Inside a robot's elbow a servo motor drives the forearm by a belt. This part holds the motor and lets the belt be tensioned. Datum: the forearm's axis is z, toward the wrist.

- Housing: flat seat at y = 19, facing −y, from x = −75 to −45, with M4 threads at x = −52 and −62, z = 13. A ledge at z = 30.05 can guide an edge.
- Motor: axis at (−26.1, −31.1), front face at z = 22, body 40 mm square behind it, pilot 30 mm, four M4 screws on a 46 mm circle at 45°.
- It must slide in x, 4 mm toward the axis to fit the belt and 2 mm away to tension it.
- The pulleys turn beyond z = 31.
- Cables pass along the axis in a grommet for an 18 mm hole in an 8 mm wall.
- Belt pull 130 N at z = 44.
- 1,200 a year.

The motor's face lies across the axis and the seat lies along it, so the part is an angle: an 8 mm face plate from z = 22 to 30 and an 8 mm foot against the seat. It is milled from 6061, from both sides, with the slot cut last.

The plate's front edge ends 0.05 mm short of the ledge, which keeps the motor square while it slides. Both screws stand in one slot, 4.5 mm wide, with 16 mm between its end centres. The screws take 10 of that and leave the 4 and 2 mm of travel.

The plate narrows to 46 mm round the motor and widens to 90 mm at the foot. Its weakest place is beside the pilot bore, where 16 mm of width is left. If that strip took the whole belt moment, 130 N × 18 mm over 171 mm³ would be 14 MPa. The 8 mm also suits the grommet and gives the motor screws 7 mm of thread.

The model, in CadQuery:

```python
"""Motor bracket."""

import math
import cadquery as cq


def polar(r, angle):
    return r * math.cos(math.radians(angle)), r * math.sin(math.radians(angle))


def circle_of(pcd, count, start=0):
    return [polar(pcd / 2, start + 360 * k / count) for k in range(count)]


CLEAR = {3: 3.4, 4: 4.5, 5: 5.5, 6: 6.6, 8: 9, 12: 13.5}
ROLL_TUBE_D = 20
ROLL_TUBE_WALL = 1
SHELF_Y, SHELF_T, SHELF_Z, BELT_SLACKEN, BELT_TIGHTEN = 11, 8, 13, 4, 2  # the motor bracket's foot, and how far it slides
ELBOW_PAD_HOLES = [(-52, SHELF_Z), (-62, SHELF_Z)]
SERVO_PILOT = (30, 2.5)
SERVO_SPOTS = circle_of(46, 4, 45)
BELT_SPAN = 40.617
ROLL_MOTOR_AT = 230
ROLL_MOTOR_Z = 22
BRACKET_T = 8
BRACKET_X, BRACKET_LOW, BRACKET_FOOT, BRACKET_WAY = (-71, 19), -54, SHELF_Z - 7, ROLL_TUBE_D - 2 * ROLL_TUBE_WALL


def rounded(corners, low, high):
    """A prism between two heights, through (x, y, corner radius)."""
    body = (
        cq.Workplane("XY", origin=(0, 0, low))
        .polyline([(x, y) for x, y, _ in corners])
        .close()
        .extrude(high - low)
    )
    for x, y, r in corners:
        corner = cq.selectors.NearestToPointSelector((x, y, (low + high) / 2))
        body = body.edges("|Z").edges(corner).fillet(r)
    return body


ROLL_MOTOR_SPOT = polar(BELT_SPAN, ROLL_MOTOR_AT)
BRACKET_OUTLINE = [(BRACKET_X[0], SHELF_Y + SHELF_T, 2), (BRACKET_X[0], -5, 5), (-49, -22, 9), (-49, BRACKET_LOW, 5), (-3, BRACKET_LOW, 5), (-3, -22, 9),
                   (BRACKET_X[1], -5, 5), (BRACKET_X[1], SHELF_Y + SHELF_T, 1)]


def bracket_slot():
    """Both screws stand in it: the pulleys close by 2.5 to take the belt, and part by 1.3 to tension it."""
    (near, _), (far, _) = ELBOW_PAD_HOLES
    ends = (near + BELT_TIGHTEN, far - BELT_SLACKEN)
    return (
        cq.Workplane("XZ", origin=(0, SHELF_Y + SHELF_T, 0))
        .center(sum(ends) / 2, SHELF_Z)
        .slot2D(ends[0] - ends[1] + CLEAR[4], CLEAR[4])
        .extrude(SHELF_T)
    )


bracket = rounded(BRACKET_OUTLINE, BRACKET_FOOT, ROLL_MOTOR_Z + BRACKET_T)
bracket = bracket.cut(
    cq.Workplane("XY", origin=(0, SHELF_Y - 50, 0)).box(200, 100, ROLL_MOTOR_Z, centered=(True, True, False))
)
bracket = bracket.cut(bracket_slot())

face = cq.Workplane("XY", origin=(0, 0, ROLL_MOTOR_Z + BRACKET_T))
bracket = (
    bracket.copyWorkplane(face)
    .pushPoints([ROLL_MOTOR_SPOT])
    .hole(SERVO_PILOT[0])
    .copyWorkplane(face)
    .pushPoints([(ROLL_MOTOR_SPOT[0] + x, ROLL_MOTOR_SPOT[1] + y) for x, y in SERVO_SPOTS])
    .hole(4)
    .copyWorkplane(face)
    .pushPoints([(0, 0)])
    .hole(BRACKET_WAY)
)

result = bracket
```
